People work with open vessels on this surface, the floor of a laminar flow clean bench. Depths are from the bench's front plane, heights from the top of the rails that carry it.

- Four steel rails, 30 mm wide, run across at depths of 65, 225, 385 and 545 mm (centres).
- Side walls are 800 mm apart. The filter wall's face is at 545 mm.
- It bears 300 N on an 80 mm palm anywhere between the rails.
- The shut front shield leans back 11 degrees. Its inner lower edge comes to rest on this part at depth 10.4 mm, 3.25 mm below the rail tops.
- Two magnetic switches sit under the front corners, 20 mm deep, and must sense magnets on the shield.
- The stand begins 30 mm below the rail tops.
- It needs an earth connection out of sight.
- It is wiped with 70% ethanol, and vessels slide on it.
- Forearms rest on the front edge.
- 1,000 a year.

Ethanol and sliding vessels would wear through paint, so the surface is bare 304 stainless, passivated. It is also hardly magnetic, and lets the shield's magnets reach the switches beneath.

Thickness follows from the palm load. Between rails the sheet spans 130 mm. If a strip 200 mm wide carries the load, the stress is 75 x (130 - 40) / (200 x 1.2² / 6) = 141 MPa at 1.2 mm. 304 yields at about 210 MPa. At 0.9 mm it would reach 250 MPa.

The front edge bends down at 45 degrees, and the shield's edge lands on this bevel. It also spares the forearms a square corner. The sheet then drops to 28.8 mm below the rail tops, 1.2 mm clear of the stand, and returns 17 mm underneath. The return stiffens the edge, hides its cut side and has a 4 mm hole for the earth stud.

The top is 798 mm wide, with 1 mm a side for sealant. Laser and press brake make it without a special tool.

The part in CadQuery (millimetres):

```python
"""Worktop."""

from math import atan, cos, degrees, radians, sin
import cadquery as cq

TUBE = 30
T = 1.2
STUD_M4 = 4
WIDTH = 860
STAND_H = 555
INNER = WIDTH - 2 * TUBE
Z_STAND = 110
CABINET_H = 860
HEAD_H = 375
SETBACK = 95
Z_BASE = Z_STAND + STAND_H
Z_SILL, Z_TOP = Z_BASE + TUBE, Z_BASE + CABINET_H
Z_HEAD = Z_TOP - HEAD_H
LEAN = degrees(atan(SETBACK / (Z_HEAD - Z_BASE)))
SIN = sin(radians(LEAN))
COS = cos(radians(LEAN))
Y_WALL = 545
LEAF_T = 5
UPPER_H = 262
LOWER_H = 203
PIN_H = 5
Y_TOE = SETBACK - PIN_H - (UPPER_H + LOWER_H) * SIN + (PIN_H + LEAF_T) * COS  # where the shut leaf leans on the worktop
Z_TOE = Z_HEAD - (UPPER_H + LOWER_H) * COS - (PIN_H + LEAF_T) * SIN
Y_NOSE, NOSE_RETURN = 2, 17
WORKTOP_EARTH = (320, 11.5)

BEVEL = Z_TOE - Z_SILL - Y_TOE  # z - y along the outside of the worktop's 45 degree edge
BEVEL_IN = BEVEL - T * 2 ** 0.5  # and along its inside

# (y, z) of the bends, from the top down to the return
OUTER_BENDS = [(T - BEVEL, T), (Y_NOSE, Y_NOSE + BEVEL), (Y_NOSE, T - TUBE)]
INNER_BENDS = [(-BEVEL_IN, 0), (Y_NOSE + T, Y_NOSE + T + BEVEL_IN), (Y_NOSE + T, 2 * T - TUBE)]
WORKTOP_SECTION = [
    (Y_WALL, T),
    *OUTER_BENDS,
    (Y_NOSE + NOSE_RETURN, T - TUBE),
    (Y_NOSE + NOSE_RETURN, 2 * T - TUBE),
    *reversed(INNER_BENDS),
    (Y_WALL, 0),
]

worktop = cq.Workplane("YZ").polyline(WORKTOP_SECTION).close().extrude((INNER - 2) / 2, both=True)

for bends, radius in ((OUTER_BENDS, 2 * T), (INNER_BENDS, T)):
    edges = [
        worktop.edges("|X").edges(cq.selectors.NearestToPointSelector((0, y, z))).val()
        for y, z in bends
    ]
    worktop = worktop.newObject(edges).fillet(radius)

# Earth stud hole in the return
earth_hole = (
    cq.Workplane("XY", origin=(0, 0, T - TUBE))
    .pushPoints([WORKTOP_EARTH])
    .circle(STUD_M4 / 2)
    .extrude(2 * T, both=True)
)

result = worktop.cut(earth_hole)
```
